Design the wheel that drives a rubber track on a small outdoor carrier. The shaft turns at 100 rpm and the track must run at 4 km/h. Sizes in mm.

1. Track: pitch 60, drive pockets 32 long and 20 wide right through a 13 thick band. Its cords lie 10 from the inner face.
2. Guide horns stand 28 inward from the band, their inner sides 17.5 from the track's centre plane.
3. Shaft: 20 diameter seat, 39 long, from a 25 diameter shoulder that lies 20 inboard of the track's centre plane. A 6 x 6 x 32 key stands 2.5 proud. A 35 diameter washer is bolted to the shaft's end.
4. Torque 86 N m peak, both ways; 819 N in the track.
5. Snow, grit and mud get into the pockets.
6. 600 a year.

At 100 rpm, 4 km/h is 0.66 m a turn, so 11 teeth of 60. The cords must run at 105 radius, which puts the rim at 95. Teeth 12 high stop 1 short of the band's outer face. They are 26 long at the root and 16 wide, which leaves 6 and 4 of total play in the pocket of a flat band. Round the wheel the band's inner face shortens and the pocket there with it, to 32 x 95/105 or 29. The flanks are 27.3 apart where they meet the round rim, so only about 1.5 of play along the track is left there. It grows to 19 at the cords, as the flanks lean, and that is where grit has room.

Teeth, rim and hub in one piece, 600 times a year, suit a sand casting in steel. The teeth stay as cast, with 2 degrees of draft from the middle plane. Four windows leave spokes 28 wide in a 9 mm web, each with a rib.

Only the hub is machined. It is 40 long, 1 more than the seat, so the end washer clamps it. The key decides the stress: 86 N m at 10 mm radius is 8,600 N on 26 x 2.2 mm, or 150 MPa. A single tooth with all 819 N sees under 10 MPa.

The part in build123d (millimetres):

```python
"""Sprocket."""

from math import radians, tan
from build123d import *

DRAFT = 2
CAST_R = 3
EDGE = 0.5
TEETH, ROOT_R, TOOTH_H, TOOTH_ROOT, TOOTH_TIP = 11, 95, 12, 26, 10
SPROCKET_W, SPROCKET_RIM_R, SPROCKET_WEB = 16, 78, 9
SPROCKET_HUB_D = 50
SPROCKET_HUB_L = 40
SPOKES, SPOKE_W, SPOKE_FROM, SPOKE_TO, RIB_W, RIB_H = 4, 28, 36, 72, 12, 15
SEAT_D = 20
KEY_W = 6
KEY_HUB = 2.8
SIDES = (1, -1)  # above and below the middle plane
CORNER = (Align.MIN, Align.MIN)


def corners(sketch, points):
    return [sketch.vertices().sort_by_distance((*p, 0))[0] for p in points]


def half_section(points, rounded=(), r=0):
    """Half section (radius, z) of a round piece."""
    with BuildSketch(Plane.XZ) as section:
        Polygon(*points, align=None)
        if rounded:
            fillet(corners(section, rounded), r)
    return section.sketch


def rims(part, d, *heights):
    return [e for e in part.edges().filter_by(GeomType.CIRCLE) if abs(e.radius - d / 2) < 0.01 and any(abs(e.arc_center.Z - z) < 0.01 for z in heights)]


def cast_disc(hub_d, hub_l, web, rim_r, r, w, crown):
    """Half section of a cast wheel, drafted both ways from its middle plane; crown is the draft left on the tread."""
    lean = tan(radians(DRAFT))
    hub_foot, rim_foot = (hub_d / 2, web / 2), (rim_r - (w - web) / 4, web / 2)
    upper = [(r - crown * lean * w / 2, w / 2), (rim_r, w / 2), rim_foot, hub_foot, (hub_d / 2 - lean * (hub_l - web) / 2, hub_l / 2), (0, hub_l / 2)]
    lower = [(x, -z) for x, z in upper[::-1]]
    return half_section([*lower, *[(r, 0)] * crown, *upper], [(x, s * z) for x, z in (hub_foot, rim_foot) for s in SIDES], CAST_R)


def sprocket_casting(hub_l):
    lean, tip_r = tan(radians(DRAFT)), ROOT_R + TOOTH_H
    flare = (TOOTH_ROOT - TOOTH_TIP) / 2 / TOOTH_H
    with BuildPart() as tooth:
        with BuildSketch() as outline:
            Polygon((ROOT_R - 4, -TOOTH_ROOT / 2 - 4 * flare), (tip_r, -TOOTH_TIP / 2), (tip_r, TOOTH_TIP / 2), (ROOT_R - 4, TOOTH_ROOT / 2 + 4 * flare), align=None)
            fillet(outline.vertices().group_by(Axis.X)[-1], CAST_R)
        extrude(amount=SPROCKET_W / 2, taper=DRAFT)
        mirror(about=Plane.XY)
    with BuildPart() as window:
        for z in (0, SPROCKET_W):
            with BuildSketch(Plane.XY.offset(z)) as sector:
                Circle(SPOKE_TO + lean * z)
                Circle(SPOKE_FROM - lean * z, mode=Mode.SUBTRACT)
                with Locations((SPOKE_W / 2 - lean * z,) * 2):
                    Rectangle(ROOT_R, ROOT_R, align=CORNER, mode=Mode.INTERSECT)
                fillet(sector.vertices(), 8 + lean * z)
        loft(ruled=True)
        mirror(about=Plane.XY)
    with BuildPart() as casting:
        revolve(cast_disc(SPROCKET_HUB_D, hub_l, SPROCKET_WEB, SPROCKET_RIM_R, ROOT_R, SPROCKET_W, True), Axis.Z)
        with PolarLocations(0, TEETH, 90):
            add(tooth.part)
        with PolarLocations(0, SPOKES):
            add(window.part, mode=Mode.SUBTRACT)
        for plane in (Plane.XZ, Plane.YZ):  # a rib along each spoke
            with BuildSketch(plane) as rib:
                foot, crest = (RIB_W / 2 + 1, SPROCKET_WEB / 2 + 0.3), (RIB_W / 2 - 2, RIB_H / 2)
                Polygon((0, 0), (RIB_W, 0), (RIB_W, SPROCKET_WEB / 2 - 0.3), foot, crest, (0, RIB_H / 2), align=None)
                fillet(corners(rib, [foot, crest]), CAST_R)
                mirror(about=Plane.XZ)
                mirror(about=Plane.YZ)
            extrude(amount=SPROCKET_RIM_R + 2, both=True)
    return casting.part


with BuildPart() as sprocket:
    add(sprocket_casting(SPROCKET_HUB_L))
    Hole(SEAT_D / 2)
    chamfer(rims(sprocket, SEAT_D, -SPROCKET_HUB_L / 2, SPROCKET_HUB_L / 2), EDGE)
    Box(KEY_W, SEAT_D / 2 + KEY_HUB, SPROCKET_HUB_L, align=(Align.CENTER, Align.MIN, Align.CENTER), rotation=(0, 0, -90), mode=Mode.SUBTRACT)

result = sprocket.part
```
